Several levers of a breaker's mechanism swing on one fixed shaft, which also spaces the two side plates. Distances are from the left plate's inner face.

- Plates: 4 mm thick, 98 mm apart, holes 8.1. Outside the left one come a 0.8 mm washer and an M8 nut; outside the right one, a pillar tapped M8.
- Bores 12 mm or slightly more. Places: indicator flag 19.5 to 34.5; a lever's two arms 34.7 to 36.7 and 69.5 to 71.5; return spring 42.2 to 50.7; trip latch 52 to 60; second spring 73.5 to 82; close latch 83.3 to 87.3; second flag 87.5 to 97.8.
- Each must keep its place sideways.
- In a fault the trip latch loads the shaft with 1.3 kN, while the close latch may add 0.85 kN.
- Greased, 10,000 operations, 4,000 pieces a year.

Everything on this shaft needs its own place, but the pieces go on from the ends, so fixed collars are out. E-clips in seven grooves do it. Each groove is 9 mm in diameter and 1.15 wide, and leaves its neighbour about 0.1 mm.

The body is 11.94 mm, a running fit in 12 mm bores, and 98 mm long between shoulders that space the plates. It has an M8 end of 12 mm on each side. The left one passes through plate, washer and nut, which need 11.6; the right one enters the pillar by 8 mm.

The grooves decide the material. Taken as freely supported, the shaft sees about 35 N m at the groove beside the trip latch when both loads add up: 35,000/71.6 = 490 MPa. Mild steel would bend. 42CrMo4, quenched and tempered, holds it. The shaft is turned from bar and zinc plated.

The part in CadQuery (millimetres):

```python
"""Latch shaft."""

import cadquery as cq

PLAY = 0.2  # between plates that turn side by side
FIT = 0.06
LEAD_IN = 0.4  # on a shoulder that pieces are pushed over
CLIP = {4: (9, 0.7), 5: (11, 0.7), 7: (14, 0.9), 9: (18.5, 1.1)}  # DIN 6799, by groove: outside, thickness
FRAME_X = (-56, 42)  # between the plates of the mechanism
CORE_T = 8
FRAME_W = FRAME_X[1] - FRAME_X[0]
CROSS_D = 12
SPIGOT_L = 12
PADDLE_T = 2
PROP_X = (27.3, 31.3)
CONTACT_FLAG_X = (-36.5, -21.5)
READY_X = (CONTACT_FLAG_X[1] + PLAY, 15.5)
LATCH_SPRING_L = 8.5

LATCH_SPRINGS_X = [face - 1.3 - LATCH_SPRING_L for face in (-CORE_T / 2, PROP_X[0])]
LATCH_CLIPS = sorted([*[x - 1.25 for x in (CONTACT_FLAG_X[0], *LATCH_SPRINGS_X, -CORE_T / 2, PROP_X[0])], READY_X[0] + PADDLE_T + 0.1, CORE_T / 2 + 0.1])

spigots = (
    cq.Workplane("XY", origin=(0, 0, -SPIGOT_L))
    .circle(8 / 2)
    .extrude(FRAME_W + 2 * SPIGOT_L)
    .faces("<Z or >Z")
    .edges()
    .chamfer(0.7)
)

shaft = (
    cq.Workplane("XY")
    .circle((CROSS_D - FIT) / 2)
    .extrude(FRAME_W)
    .faces("<Z or >Z")
    .edges()
    .chamfer(LEAD_IN)
    .union(spigots)
)

# DIN 6799 grooves that begin at these places
for x in LATCH_CLIPS:
    groove = (
        cq.Workplane("XY", origin=(0, 0, x - FRAME_X[0]))
        .circle(CROSS_D / 2 + 1)
        .circle(9 / 2)
        .extrude(CLIP[9][1] + 0.05)
    )
    shaft = shaft.cut(groove)

result = shaft
```
